A servo motor's two sockets sit on a circuit board beside its base. This part carries the board; a separate lid closes top and front. In mm, x is outward from the base's side, y along it from the motor's axis, z up from the mounting plate.
- Base: M3 threads at y ±28, z 15.5; M3 earth thread at y -34, z 18.5; cable openings 14 x 8 at y ±17, z 13.3.
- Board: x 3 to 25.5, y ±37, z 10 to 11.6. M3 screws at (21, -33), (21, -7), (21, 12), (21, 33) and (7.5, 0.5). It enters from the front and takes the push of the plugs.
- Lid: inner faces at x 27.6 and z 29.6. M3 screws at x 5, y ±41 on top and y ±41, z 15 in front.
- Room: y ±52, z up to 40.
- Clean-room air, isopropanol.
- 300 a year.

The lid covers top and front, which leaves a floor, a back and two ends. One blank of 1.52 mm steel DC01 gives all four, laser-cut, bent and nickel-plated. At 300 a year that needs no mould or die.

The ends fold inward at the top, and two 7.2 mm tabs rise at the front. Their 4.4 mm holes take clinch nuts for the lid, since the sheet is too thin for a good M3 thread. The front tabs stand 74.8 mm apart, so the 74 mm board slides in between them.

The floor's underside is at z = 5 mm. Five 4.2 mm holes take 5 mm standoffs under the board's screws, so the push of the plugs goes into the floor.

The back has 3.4 mm holes for two fixing screws and the earth screw. Its two cable slots, 14 x 7 mm, start at z = 12 mm, just above the board. The wall ends 0.5 mm under the lid, so the lid rests on the tabs. Corners are left open where two bends meet.

The part in OpenSCAD (millimetres):

```openscad
// Connector box. x and y as in the brief; z = 0 is the floor's underside, 5 above the mounting plate.

$fn = 96;
eps = 0.01;

CLEAR = 3.4;
LEAD_Y = 17;
BOX_L = 96;
BOX_W = 28.5;
BOX_H = 25.5;
BOX_T = 1.52;
LID_T = 0.91;
BEND_R = 0.8;
RELIEF = 1.6;  // the corners are open where two bends meet
SEAM = 1;
TRAY_W = BOX_W - LID_T;
TRAY_H = BOX_H - LID_T;
BEND = BEND_R + BOX_T;
LID_SCREW_X = 5;
LID_SCREW_Y = 41;
LID_SCREW_Z = 10;
TAB_W = 7.2;
TAB_H = 15;
NUT_HOLE = 4.4;
TAB_Y = LID_SCREW_Y - TAB_W / 2;
BOX_HOLES = [[-28, 10.5], [28, 10.5]];
EARTH_HOLE = [-34, 13.5];
BOX_WINDOW = [14, 7];
BOX_WINDOW_Z = 10.5;
BACK_GAP = 0.5;
STANDOFF_D = 4.2;
BOARD_SCREW = [7.5, 0.5];
POWER = [-20, 20];  // y, width
SIGNAL = [22.5, 15];
HEADER_X = 18;
HEADER_EAR = 6;

TOP_HOLES = [[LID_SCREW_X, -LID_SCREW_Y], [LID_SCREW_X, LID_SCREW_Y]];
TAB_HOLES = [[-LID_SCREW_Y, LID_SCREW_Z], [LID_SCREW_Y, LID_SCREW_Z]];
HEADER_SCREWS = [for (h = [POWER, SIGNAL], side = [-1, 1])
    [HEADER_X + HEADER_EAR / 2, h[0] + side * (h[1] + HEADER_EAR) / 2]];
STANDOFFS = concat(HEADER_SCREWS, [BOARD_SCREW]);

half = BOX_T / 2;
flat_w = TRAY_W - 2 * BEND;
front = TRAY_W - half;
top = TRAY_H - half;

// A rectangle with its corner at the origin rounded.
module rounded(a, b, r) {
    hull() {
        translate([r, r]) circle(r);
        translate([r, 0]) square([a - r, b]);
        translate([0, r]) square([a, b - r]);
    }
}

// The section of a bent sheet: outer corner at the origin, legs along x and y.
module folded(a, b) {
    difference() {
        rounded(a, b, BEND);
        translate([BOX_T, BOX_T]) rounded(a, b, BEND_R);
    }
}

module holes_down(points, z, d) {
    for (p = points)
        translate([p[0], p[1], z])
            cylinder(d = d, h = BOX_T + 1, center = true);
}

module holes_from_side(points, x, d) {
    for (p = points)
        translate([x, p[0], p[1]]) rotate([0, 90, 0])
            cylinder(d = d, h = BOX_T + 1, center = true);
}

module window() {
    travel = (BOX_WINDOW[0] - BOX_WINDOW[1]) / 2;
    translate([-eps, LEAD_Y, BOX_WINDOW_Z]) rotate([90, 0, 90])
        linear_extrude(BOX_T + 2 * eps)
            hull()
                for (side = [-1, 1])
                    translate([side * travel, 0]) circle(d = BOX_WINDOW[1]);
}

// one half: floor and back wall, front tab, root of the end wall, end wall and top tab
module half_box() {
    floor_l = BOX_L / 2 - BEND - SEAM;
    difference() {
        union() {
            // floor and back wall
            translate([0, floor_l, 0]) rotate([90, 0, 0])
                linear_extrude(floor_l + eps)
                    folded(TRAY_W - SEAM / 2, TRAY_H - BEND);

            // root of the end wall
            translate([BEND + SEAM, 0, 0]) rotate([90, 0, 90])
                linear_extrude(flat_w - SEAM)
                    translate([BOX_L / 2, 0]) mirror([1, 0])
                        folded(BOX_L / 2, TAB_H);

            // end wall and top tab
            rotate([90, 0, 90])
                linear_extrude(TRAY_W - SEAM)
                    translate([BOX_L / 2, TRAY_H]) rotate(180)
                        folded(BOX_L / 2 - TAB_Y, TRAY_H - BEND - SEAM);

            // the back wall closes up to the end wall and the lid
            for (s = [[BOX_L / 2 - BOX_T - BACK_GAP, TRAY_H - BEND],
                      [TAB_Y - BACK_GAP, TRAY_H - BACK_GAP]])
                translate([0, -eps, BEND + SEAM])
                    cube([BOX_T, s[0] + eps, s[1] - BEND - SEAM]);
        }
        translate([TRAY_W - BEND, TAB_Y - RELIEF, -eps])
            cube([BEND + eps, BOX_L / 2, BOX_T + 2 * eps]);
        translate([TRAY_W - BEND - SEAM, TAB_Y - RELIEF, -eps])
            cube([SEAM + eps, RELIEF, BOX_T + 2 * eps]);
        window();
    }

    // front tab
    translate([0, LID_SCREW_Y + TAB_W / 2, 0]) rotate([90, 0, 0])
        linear_extrude(TAB_W)
            translate([TRAY_W, 0]) mirror([1, 0])
                folded(TRAY_W / 2, TAB_H);
}

difference() {
    union() {
        half_box();
        mirror([0, 1, 0]) half_box();
    }
    holes_from_side(concat(BOX_HOLES, [EARTH_HOLE]), half, CLEAR);
    holes_down(STANDOFFS, half, STANDOFF_D);
    holes_down(TOP_HOLES, top, NUT_HOLE);
    holes_from_side(TAB_HOLES, front, NUT_HOLE);
}
```
